We need the screw that clamps two die bars inside the yoke of a tube flaring tool. Take the bottom of the bar's dimple as zero and measure outwards along the screw. The dimple is a 90° cone, 6 mm across at the bar's face, 3 mm out. The yoke's 7/16-20 UNF thread runs from 3.6 to 22.5 mm.

The point must centre the yoke on the dimple, then withdraw behind the yoke's wall so that the bars can slide. A 7.5 mm round lever passes across the screw's outer end and has to slide freely. A 200 N pull at 90 mm puts 18 N·m into the screw and about 11.5 kN on the point. It is used many times a day in dust and damp; 4,000 a year.

The point has to survive repeated seating, while the rest is an ordinary threaded part. I turn it from C45, cross-drill it, harden only the point and zinc plate the whole.

The point is a 90° cone to match the dimple, blunted to 2 mm across. It bears on a ring from 2 to 6 mm in diameter: 11,500 N / 25 mm² = 460 MPa.

The thread runs out into a neck 9.5 mm in diameter and 2 mm long under the head. At 18 N·m the neck sees 107 MPa in torsion. The head starts 36.5 mm out, 14 mm clear of the yoke.

The head is 14.5 mm across and 12.5 mm long. Its 8 mm cross hole gives the lever 0.5 mm of play and leaves 3.25 mm of metal at the sides and 2.25 mm towards each end of the head.

The model, in FreeCAD:

```python
"""Clamp screw."""

import FreeCAD as App
import Part
from FreeCAD import Vector

RIM = 0.8
CLAMP_D = 11.11
CLAMP_L = 36.5
CLAMP_HEAD_D = 14.5
CLAMP_HEAD_H = 12.5
CLAMP_TIP = 1
CLAMP_NECK_D, CLAMP_RELIEF = 9.5, 2  # thread relief under the head
LEVER_HOLE = 8
LEVER_AT = CLAMP_L + CLAMP_HEAD_H / 2


def turned(*corners):
    """A solid of revolution about z, from its (radius, height) corners."""
    points = [Vector(x, 0, z) for x, z in corners]
    profile = Part.Face(Part.makePolygon(points + points[:1]))
    return profile.revolve(Vector(0, 0, 0), Vector(0, 0, 1), 360)


r, neck, head, top = CLAMP_D / 2, CLAMP_NECK_D / 2, CLAMP_HEAD_D / 2, CLAMP_L + CLAMP_HEAD_H
screw = turned((0, CLAMP_TIP), (CLAMP_TIP, CLAMP_TIP), (r, r), (r, CLAMP_L - CLAMP_RELIEF), (neck, CLAMP_L - CLAMP_RELIEF), (neck, CLAMP_L),
               (head, CLAMP_L), (head, top - RIM), (head - RIM, top), (0, top))
lever_hole = Part.makeCylinder(LEVER_HOLE / 2, 2 * CLAMP_HEAD_D, Vector(-CLAMP_HEAD_D, 0, LEVER_AT), Vector(1, 0, 0))

result = screw.cut(lever_hole)
Part.show(result)
```
